This part carries a folding rotor arm on the body's corner. Datum: the wall's outer face at the level of the raised arm's axis. The wall leans out 1 degree toward its top.

- Wall: 5.7 mm holes, backed by M4 threads, at ±6.3 across, 5.8 up, and ±7 across, 17 down. A plug of 15.6 × 8.2 mm passes at 5.6 down.
- Pivot: M4 bolt, 11 out, 11 down. The arm's lugs are 25.5 wide over their washers.
- Arm: 25 mm tube; its end face, raised, is 11 out. It fills the space lower than 7.1 under the axis, and folds down 94 degrees.
- Lock sleeve: right-hand thread 35 × 6 round the axis, shared with the arm's underside; one of its ridges crosses the top 27 out. Shut, its rim is 23.5 out. Its cone measures 31 at 45 out, and 0.3 less per millimetre.

The rotor lifts 117 N, 330 mm beyond the pivot. Outdoors; 4,000 yearly.

The lift makes 117 × 0.33 = 39 N·m at the pivot. I mould the bracket in 30% glass-filled nylon: stiff, light, and able to form thread and ribs in one shot.

A hood of 31 mm over a 25.3 mm bore covers the raised tube and ends 40 mm beyond the pivot. Alone its tip would take 39 / 0.040 = 975 N. A shoulder under the roof therefore stops the arm's end face as well, at least 21 mm above the pivot.

The hood is open underneath so that the arm can swing in. Its crown carries short arcs of the thread, and its nose has the sleeve's cone, so tightening wedges it onto the tube.

The back is 4 mm thick, with a 17 × 9.6 mm slot for the plug. Its 5.5 mm screw holes take steel sleeves, so the screws do not clamp on nylon that creeps. The cheeks are pocketed between 1.4 mm ribs to avoid thick sections. Slides form cheeks and back.

The model, in CadQuery:

```python
"""Hinge bracket."""

import math
import cadquery as cq

PIVOT_OUT, PIVOT_DROP = 11, 11
LIMITER_D = 5.5
DRAFT = 1
BRACKET_SCREWS = [(-6.3, 5.8), (6.3, 5.8), (-7, -17), (7, -17)]
CABLE_SLOT = (17, 9.6, 2)
CABLE_HOLE_Z = -5.6
BLOCK_OUT, BLOCK_HALF, BLOCK_TOP, BLOCK_LOW, BACK_WALL = 20, 18, 15.7, -23, 4
HOOD_D, HOOD_OUT, HOOD_LOW, HOOD_BORE, HOOD_BLEND = 31, 51, -6.4, 25.3, 2
CONE_FROM, CONE_SLOPE = 34, 0.15  # the noses of the hood and the arm's underside, which the sleeve wedges onto the tube
CHEEK_RIB, CHEEK_WALL, CHEEK_RIBS = 1.4, 2, (6.4, 13)
THREAD_D, THREAD_PITCH, THREAD_ARC, THREAD_RUN_OUT, THREAD_FIRST, THREAD_TURNS = 35, 6, 76, 48, 16, 3
PIVOT_HOLE = 4.1
PIVOT_SEAT = (7.6, 2)
LUG_R = 5
HEEL_LOW = 10.1  # the raised arm's end face butts on a shoulder under the bracket's roof, which shares the lift with the hood
BACK_RELIEF = 1.7
SLOPE = math.tan(math.radians(DRAFT))
WALL_LEAN = cq.Plane(origin=(0, 0, 0), xDir=(0, 1, 0), normal=(1, 0, -SLOPE))  # x along a corner's wall, y up it, z out of it


def inset(points, by):
    """The polygon with each side moved inward, each by its own amount."""
    sides = []
    for a, b, d in zip(points, [*points[1:], points[0]], by):
        length = math.hypot(b[0] - a[0], b[1] - a[1])
        x, y = (a[1] - b[1]) / length, (b[0] - a[0]) / length
        sides.append((x, y, x * a[0] + y * a[1] + d))
    return [((c * e - b * f) / (a * e - b * d), (a * f - c * d) / (a * e - b * d)) for (a, b, c), (d, e, f) in zip([sides[-1], *sides], sides)]


def thread_ribs(first, count=THREAD_TURNS, arc=THREAD_ARC):
    """The short arcs of the sleeve's right-hand thread, over the hood."""
    root, crest = HOOD_D / 2 - 0.4, THREAD_D / 2 - 0.1
    sections = []
    for k in range(9):
        turn = arc * (k / 8 - 0.5)
        top = root + 0.5 if k in (0, 8) else crest
        x = THREAD_PITCH * turn / 360
        points = [(x - 1.6, 0, root), (x + 1.6, 0, root), (x + 0.6, 0, top), (x - 0.6, 0, top)]
        section = cq.Wire.makePolygon([cq.Vector(*p) for p in points], close=True)
        sections.append(section.rotate(cq.Vector(0, 0, 0), cq.Vector(1, 0, 0), turn))
    rib = cq.Solid.makeLoft(sections)
    return [rib.moved(cq.Location(cq.Vector(first + k * THREAD_PITCH, 0, 0))) for k in range(count)]


def cone_radius(x):
    """Of the hood, the arm's underside and the sleeve, that far from the pivot."""
    return HOOD_D / 2 - CONE_SLOPE * (x - CONE_FROM)


def back_slot():
    """The leads' slot in the bracket's back."""
    return (
        cq.Workplane("YZ", origin=(-1, 0, CABLE_HOLE_Z))
        .rect(CABLE_SLOT[0], CABLE_SLOT[1])
        .extrude(BACK_WALL + 1.5)
        .edges("|X")
        .fillet(CABLE_SLOT[2])
    )


def pivot_bore():
    """With the seat of the bolt's head in the +y cheek."""
    cheek = cq.Workplane("XZ", origin=(PIVOT_OUT, BLOCK_HALF, -PIVOT_DROP))
    seat = cheek.circle(PIVOT_SEAT[0] / 2).extrude(PIVOT_SEAT[1])
    return cheek.circle(PIVOT_HOLE / 2).extrude(2 * BLOCK_HALF).union(seat)


CHEEK = [(BLOCK_LOW * SLOPE, BLOCK_LOW), (PIVOT_OUT + 5, -PIVOT_DROP - 6), (BLOCK_OUT, 0.5 - PIVOT_DROP), (BLOCK_OUT + 0.2, 0), (BLOCK_OUT - 0.1, BLOCK_TOP), (BLOCK_TOP * SLOPE, BLOCK_TOP)]


def cheek_pockets():
    """The pockets between the ribs of the bracket's +y cheek."""
    outline = inset(CHEEK, [CHEEK_RIB] * 4 + [CHEEK_RIB + 1.2, CHEEK_RIB])
    lean = math.radians(42)
    web = (
        cq.Sketch()
        .polygon([*outline, outline[0]])
        .push([(PIVOT_OUT, -PIVOT_DROP)])
        .circle(LUG_R + 0.8, mode="s")
        .rect(50, CHEEK_RIB, mode="s")
        .reset()
        .push([(PIVOT_OUT, (1 - PIVOT_DROP) / 2)])
        .rect(CHEEK_RIB, PIVOT_DROP + 1, mode="s")
        .reset()
        .push([(PIVOT_OUT - 8 * math.sin(lean), -PIVOT_DROP + 8 * math.cos(lean))])
        .rect(CHEEK_RIB, 16, angle=42, mode="s")
        .reset()
        .push([(0, 1)])
        .rect(50, CHEEK_RIB, mode="s")
        .reset()
        .push([(x, 11) for x in CHEEK_RIBS])
        .rect(CHEEK_RIB, 20, mode="s")
        .reset()
    )
    cheek = cq.Workplane("XZ", origin=(0, BLOCK_HALF, 0)).plane.location
    pockets = []
    for face in web.faces().vals():
        if face.Area() > 8:
            depth = 6.5 if face.Center().y > 1 else BLOCK_HALF - HOOD_BORE / 2 - CHEEK_WALL - 0.2
            mouth = face.outerWire()
            floor = mouth.offset2D(-depth * SLOPE, "intersection")[0].moved(cq.Location(cq.Vector(0, 0, depth)))
            pockets.append(cq.Solid.makeLoft([mouth, floor]).moved(cheek))
    barrel = cq.Workplane("YZ").circle(HOOD_BORE / 2 + CHEEK_WALL).extrude(30, both=True)
    return cq.Workplane(obj=cq.Compound.makeCompound(pockets)).cut(barrel)


def throat():
    """The room under the hood and between the cheeks, less the shoulder for the arm's end face."""
    low, r = BLOCK_LOW - 1, HOOD_BORE / 2
    back, knee = BACK_WALL / math.cos(math.radians(DRAFT)), BLOCK_LOW + BACK_RELIEF
    side = (
        cq.Workplane("XZ")
        .polyline([(back + knee * SLOPE - (knee - low), low), (HOOD_OUT + 2, low), (HOOD_OUT + 2, BLOCK_TOP), (PIVOT_OUT, BLOCK_TOP), (PIVOT_OUT, HEEL_LOW),
                   (back + HEEL_LOW * SLOPE, HEEL_LOW), (back + knee * SLOPE, knee)])
        .close()
        .extrude(BLOCK_HALF, both=True)
    )
    return (
        cq.Workplane("YZ")
        .moveTo(r, 0)
        .threePointArc((0, r), (-r, 0))
        .lineTo(-r + low * 0.011, low)
        .lineTo(r - low * 0.011, low)
        .close()
        .extrude(HOOD_OUT + 1)
        .intersect(side)
    )


def make_hood():
    side = (
        cq.Workplane("XZ")
        .polyline([(0, HOOD_LOW - 2.5), (BLOCK_OUT - 1, HOOD_LOW - 2.5), (BLOCK_OUT + HOOD_BLEND, HOOD_LOW - 0.6), (BLOCK_OUT + 3 * HOOD_BLEND, HOOD_LOW), (HOOD_OUT - 6, HOOD_LOW), (HOOD_OUT - 0.3, HOOD_LOW + 2), (HOOD_OUT, 0),
                   (HOOD_OUT - 0.3, BLOCK_TOP), (0, BLOCK_TOP)])
        .close()
        .extrude(20, both=True)
    )
    return (
        cq.Workplane("XY")
        .polyline([(BLOCK_OUT - 1, 0), (HOOD_OUT, 0), (HOOD_OUT, cone_radius(HOOD_OUT - PIVOT_OUT)), (PIVOT_OUT + CONE_FROM, HOOD_D / 2),
                   (BLOCK_OUT + HOOD_BLEND, HOOD_D / 2), (BLOCK_OUT - 1, HOOD_D / 2 + HOOD_BLEND + 0.5)])
        .close()
        .revolve(360, (0, 0, 0), (1, 0, 0))
        .intersect(side)
    )


def make_hinge_bracket():
    bracket = (
        cq.Workplane("XZ")
        .polyline(CHEEK)
        .close()
        .extrude(BLOCK_HALF, both=True)
        .edges("|X")
        .edges(">Z")
        .chamfer(1.4)
        .union(make_hood())
    )
    for rib in thread_ribs(PIVOT_OUT + THREAD_FIRST - 0) + thread_ribs(PIVOT_OUT + THREAD_FIRST - THREAD_PITCH, 1, THREAD_RUN_OUT):
        bracket = bracket.union(cq.Workplane(obj=rib))
    pockets = cheek_pockets()
    screws = cq.Workplane(WALL_LEAN).pushPoints(BRACKET_SCREWS).circle(LIMITER_D / 2).extrude(BACK_WALL)
    return (
        bracket.cut(throat())
        .cut(pockets)
        .cut(pockets.mirror("XZ"))
        .cut(pivot_bore())
        .cut(back_slot())
        .cut(screws)
    )


result = make_hinge_bracket()
```
